- Upright wall inside the hollow beam of a saw head. It braces the seat that holds the foot of the lift barrel.
- Datum: the barrel's axis at the seat's top face; x towards the bar being cut, y towards the front, z up. All in mm.
- Barrel: 80 diameter. The seat ends at x 56. With the head down, bar may stand from x 61 on.
- The beam's front wall is at y 58, its rear wall at y -77 from z 51 upwards, and its top at z 162.
- A 14 mm coolant hose and a 7 mm cable run along the rear wall, on bridges that hold them 10 mm off it, between about z 105 and 139, and must pass.
- Parked, the head rests on a stop that pushes the seat up with 2.8 kN at y -31.
- 400 a year, for a welded and painted frame.

Between the barrel's side at x 40 and the bar at x 61 there are only 21 mm. An 8 mm plate, flush with the seat's edge at x 56, leaves 8 mm to the barrel and 5 mm to the bar.

It is laser cut from S235, welded to seat, front wall and rear wall, and painted with the frame. The outline is a plain rectangle of 135 x 162 mm that fills the beam's section.

The stop's push makes the plate a bracket on the front wall. Even if it carried all of it, the stress there would be 2,760 N x 89 mm / 35,000 mm³ = 7 MPa, so there is steel to spare for an opening. The window is 47 x 101 mm and lies at the rear, where hose and cable run. That leaves the 80 mm next to the front wall at full height. Its 15 mm corners avoid sharp notches.

The cable sets the window's top. It lies at y -67 to -60 and reaches z 139; in a window that ended there too, it would run about 4 mm into the rounded upper rear corner. So the window goes up to z 150. With the same corners that clears the cable by 2 mm and leaves 12 mm of steel above.

The model, in OpenSCAD:

```openscad
// Inner cheek. x is 0 on the face towards the bar; y and z are the whole machine's.
// The brief's datum, the barrel's axis at the seat's top, lies here at x -56, y 237, z 876.

$fn = 96;

BEAM_Z = 1046;
BEAM_T = 8;
BEAM_Y0 = 152;
BEAM_Y1 = 303;
UNDER_BEAM = BEAM_Z - BEAM_T;
SEAT_Z = 864;
SEAT_T = 12;
eps = 0.01;

module rect(u0, u1, v0, v1, radius) {
    offset(r = radius) offset(delta = -radius)
        translate([u0, v0]) square([u1 - u0, v1 - v0]);
}

// An outline in (y, z), extruded along x.
module prism_x(start, end) {
    translate([start, 0, 0]) rotate([90, 0, 90])
        linear_extrude(height = end - start) children();
}

difference() {
    translate([-BEAM_T, BEAM_Y0 + BEAM_T, SEAT_Z + SEAT_T])
        cube([BEAM_T, BEAM_Y1 - BEAM_Y0 - 2 * BEAM_T, UNDER_BEAM - SEAT_Z - SEAT_T]);
    prism_x(-BEAM_T - eps, eps) rect(168, 215, 925, 1026, 15);  // for the coolant hose, and the cable above it
}
```
